Two of these shields lie one above the other under the 700 °C heater of a wafer stage and keep its heat from the chamber's floor. With the stage's axis as datum (x right, y to the rear), the heater is Ø130 and a fixed skirt of Ø146 surrounds the stack; three M4 screws with Ø8 ceramic spacers carry it at 55 mm radius, at 90°, 210° and 330° from x. A turning Ø10 shaft passes the middle, live Ø6 studs pass at (8, -42) and (22, -36), and a thermocouple with a Ø5 sleeve is threaded through from above at (10, -24). The stack works in vacuum with argon and some oxygen, and 80 shields are made a year.

Heat crosses a vacuum by radiation, and if black the heater would send 0.0133 m² x 50.8 kW/m² = 676 W downward. Two shields between heater and floor cut that to about a third when all surfaces are alike. It is the surface that stops radiation, so the sheet can be thin: 0.5 mm of 304 stainless, laser-cut, and electropolished because a bright face takes up and gives off less.

At Ø140 the shield reaches 5 mm past the heater all round and stays 3 mm inside the skirt. The three screw holes are Ø4.5, smaller than the Ø8 spacers that hold the sheet.

Every other opening is kept small, since heat shines through it. The middle hole is Ø14, 2 mm clear of the turning shaft. Three Ø9 holes keep the sheet 1.5 mm from the live studs and let the thermocouple's sleeve through.

The model, in build123d:

```python
"""Heat shield."""

from build123d import *

CLEAR = {3: 3.4, 4: 4.5, 5: 5.5, 6: 6.6, 8: 9}
SHAFT_D = 10
PLATEN_D = 140
HEATER_POST_R = 55
HEATER_PINS = ((8, -42), (22, -36))
THERMOCOUPLE_AT = (10, -24)
FOIL_T = 0.5
UP = (0, 0, 1)
RIGHT = (1, 0, 0)
BACK = (0, 1, 0)
CUT = Mode.SUBTRACT
ON_FLOOR = (Align.CENTER, Align.CENTER, Align.MIN)


def at(point, z=UP, x=None):
    """A place: its origin, the way of its z and, if it matters, of its x."""
    return Plane(origin=point, z_dir=z, x_dir=x or (BACK if abs(Vector(z).normalized().X) > 0.999 else RIGHT if abs(Vector(z).X) < 1e-6 else None)).location


def rod(d, start, end, mode=Mode.ADD):
    way = Vector(end) - Vector(start)
    with Locations(at(start, way)):
        Cylinder(d / 2, way.length, align=ON_FLOOR, mode=mode)


def disc(d, z0, z1, mode=Mode.ADD):
    rod(d, (0, 0, min(z0, z1)), (0, 0, max(z0, z1)), mode)


def bore(d, z0, z1):
    disc(d, z0, z1, CUT)


def tube(d, clear, length):
    with BuildPart() as piece:
        disc(d, 0, length)
        if clear:
            bore(clear, 0, length)
    return piece.part


d = PLATEN_D
thick = FOIL_T

with BuildPart() as sheet:
    add(tube(d, SHAFT_D + 4, thick))
    with PolarLocations(HEATER_POST_R, 3, 90):
        bore(CLEAR[4], 0, thick)
    with Locations(*HEATER_PINS, THERMOCOUPLE_AT):
        bore(9, 0, thick)

result = sheet.part
```
